- Protects a small camera's lens and gives the camera head a bulging, glassy eye. The picture's focus must not change.
- Datum: the flat seat that the window stands on, z toward the scene, centred on the lens.
- Seat: a floor with a 4.2 mm hole. The camera's 4.0 mm barrel ends 0.3 mm below the seat.
- Retaining ring, fitted round the window: 7.2 mm outside and 1.5 mm high. Its bore is 5.5 mm up to z 0.35, narrows to 5.0 mm at z 1.3, then opens slightly. It is glued to the window and to the floor.
- Load: a fingertip or grass; nothing structural. Dry outdoor use and daylight.
- Two in each product, so 400,000 a year.

A flat disc would be the simplest window, but the head needs a bulge. A dome with a flat back would act as a lens and shift the focus. I therefore hollow the back so that its power cancels the front's.

Acrylic is clear, stands daylight and moulds to a polished surface; its index is 1.49. The front rises 0.3 mm over a 4.9 mm face, which gives a radius of 10.15 mm. With 1.57 mm of material at the centre, zero power asks for a back radius of 10.15 - 1.57 x (1 - 1/1.49) = 9.64 mm. Made 0.23 mm deep, that hollow is 4.2 mm across, the same as the hole, so the whole opening is corrected.

The foot is 5.4 mm wide and 0.35 mm high, and the side tapers above it to 4.9 mm. That leaves 0.05 mm to the ring all round but at the gate: the ring centres the window and holds it down by its foot. The gate is at the foot, out of the picture. A fully round foot has no room for the gate's stub: anything over 0.05 mm meets the ring. The side therefore has a flat there, 2.5 mm from the axis, which just clears the 4.9 mm face. At the corners of a gate 1 mm wide the ring is 0.20 mm from the flat, so a gate no higher than the foot may leave a stub of 0.15 mm.

CAD program (OpenSCAD, mm):

```openscad
// Lens window. A dome without optical power: its hollow back undoes what its front does, so that the camera's own focus holds.

$fn = 96;
eps = 0.01;

glass = 4.9;
rise = 0.3;
sunk = 0.4;  // the ring's recess
high = 1.1 + sunk;
foot = 5.4 / 2;  // the window's foot
land = 0.35;
hollow = 0.23;  // the depth of its back
index = 1.49;  // acrylic's index
flat = 2.5;  // from the axis to the flat at the gate

r = glass / 2;
front = (r ^ 2 + rise ^ 2) / (2 * rise);
back = front - (high + rise - hollow) * (1 - 1 / index);
clear = sqrt(hollow * (2 * back - hollow));
steps = 24;  // along each arc

// a point on a dome's arc, from its top on the axis (i = 0) to its edge (i = steps)
function dome(radius, top, edge, i) =
    let (a = asin(edge / radius) * i / steps)
    [radius * sin(a), top - radius * (1 - cos(a))];

module profile() {
    polygon(concat(
        [[clear, 0], [foot, 0], [foot, land], [r, high - 0.2], [r, high]],
        [for (i = [steps - 1 : -1 : 0]) dome(front, high + rise, r, i)],
        [for (i = [0 : steps - 1]) dome(back, hollow, clear, i)]
    ));
}

difference() {
    rotate_extrude() profile();
    // room for the gate's stub inside the ring
    translate([-flat - 1, -foot - eps, -high])
        cube([1, 2 * (foot + eps), 2 * high]);
}
```
